Inside a mobile robot's base, a cross rail lies on the 4 mm steel floor plate and carries the two rear posts of the robot arm's mount. The posts are 30 mm square and stand on it 100 mm either side of the middle. Two lengthwise rails, also 30 mm square, butt against its front face at the same places. An equipment shelf rests above it and is held by M5 screws from above, 130 mm either side of the middle. Castor housings limit the length to 423 mm. Each post presses or pulls with up to 800 N. The base is welded and coated as one, and stays indoors. We need 50 a year.

The rail has to match 30 mm posts and rails, so I take 30 × 30 × 2 square tube in S235, which welds easily. The post's walls then stand over the rail's side walls. Two walls, 30 mm long and 2 mm thick, carry 800 / 120 = 6.7 MPa, so a heavier tube gains nothing.

Sawn to 410 mm, it passes both shelf screws with 75 mm to spare at each end and stays clear of the castor housings.

A 2 mm wall holds only two and a half turns of an M5 thread. I drill 7.1 mm holes in the upper wall at ±130 mm for blind rivet nuts, which need no access from inside. They go in after coating. There is nothing else to make: one saw cut at each end and two holes.

The model, in FreeCAD:

```python
"""Rear rail. It runs along z, with the origin at its middle; +x is up and -y is the front as it lies in the base."""

import FreeCAD as App
import Part
from FreeCAD import Vector

tube, tube_wall, tube_r = 30, 2, 4
rail_xs = (65, 310)
rail_halves = (285, 205)
shelf_screw_ys = (45, 130)
rivet_nut_d = 7


def both_sides(points):
    return [(x, side * y) for x, y in points for side in (-1, 1)]


def rounded(size, r, z0, z1):
    box = Part.makeBox(size, size, z1 - z0, Vector(-size / 2, -size / 2, z0))
    corners = [e for e in box.Edges if abs(e.BoundBox.ZLength - (z1 - z0)) < 0.01]
    return box.makeFillet(r, corners)


shelf_points = both_sides(zip(rail_xs, shelf_screw_ys))
length = 2 * rail_halves[1]
holes = [y for x, y in shelf_points if x == rail_xs[1]]

part = rounded(tube, tube_r, -length / 2, length / 2)
part = part.cut(rounded(tube - 2 * tube_wall, tube_r - tube_wall, -length / 2, length / 2))
for z in holes:
    part = part.cut(Part.makeCylinder((rivet_nut_d + 0.1) / 2, tube, Vector(0, 0, z), Vector(1, 0, 0)))

result = part
Part.show(result)
```
